Design the clip that carries one corner of a wire shelf in a -25 °C laboratory freezer. It hangs in a slotted upright rail, and staff move it by hand, without tools.

- Rails, on rear and side walls: face 1.21 mm thick, with 9 mm free behind it. Slots are 2 mm wide and 15.5 mm high, with round ends of 4.5 mm, at 25.4 mm pitch. Between slots, 9.9 mm of the face is solid.
- Shelf: its edge is a level round rod of 9.5 mm, parallel to the rail's face, with its centre 7.8 mm in front of that face.
- The shelf must not slide off when a box is dragged forward, yet must lift off by hand.
- Load: a shelf of 3.3 kg, evenly filled with 300 N, puts 90 N on each front clip and less on the rear ones.
- Wet at defrosting; wiped with detergent and 70% ethanol.
- 48,000 a year, sixteen to a freezer.

A flat plate standing edge-on in the slot can do the whole job, so the clip needs no bend. At 48,000 a year a blanking die pays, and one stroke cuts the outline from 1.52 mm stainless strip. That thickness leaves about 0.5 mm of play in the 2 mm slot. Tumbling takes off the sharp edges.

The hook drops 5 mm behind the rail's face. Load tips the clip outward until the hook catches the back of the face and the foot presses on the front, up to 9 mm lower. More load only seats it harder. The neck through the slot is 7 mm high: 90 x 7.8 / (1.52 x 7² / 6) = 57 MPa at most, far below the yield of 304.

The rod lies in a round notch 1.5 mm deep. A nose in front of it ends 5.5 mm above the rod's underside, just past its centre; at the rear wall it holds the shelf back until lifted.

The part in build123d (millimetres):

```python
"""Shelf clip."""

from build123d import *

T_RAIL = 1.21
T_CLIP = 1.52
NUT_HEAD, SPACER = 1, 8
IN_W = 610
RAIL_D = NUT_HEAD + SPACER + T_RAIL
ROD = 9.525
SHELF_W = 574
LEDGE = 7
CRADLE = ((IN_W - SHELF_W) / 2 - RAIL_D, LEDGE + ROD / 2 - 1.5)  # where the shelf's frame lies in a clip
CLIP = [(0, 0), (0, -10), (3, -10), (17, 3), (17, LEDGE + 4), (13.5, LEDGE + 4), (12, LEDGE), (-6, LEDGE), (-6, -5),
        (-T_RAIL - 0.7, -5), (-T_RAIL - 0.1, 0)]

with BuildPart() as clip:
    with BuildSketch() as outline:
        Polygon(*CLIP, align=None)
        fillet([v for v in outline.vertices() if abs(v.Y) > 1], 1)
        with Locations((CRADLE[0], CRADLE[1] + 0.1)):
            Circle(ROD / 2 + 0.1, mode=Mode.SUBTRACT)
    extrude(amount=T_CLIP / 2, both=True)

result = clip.part
```
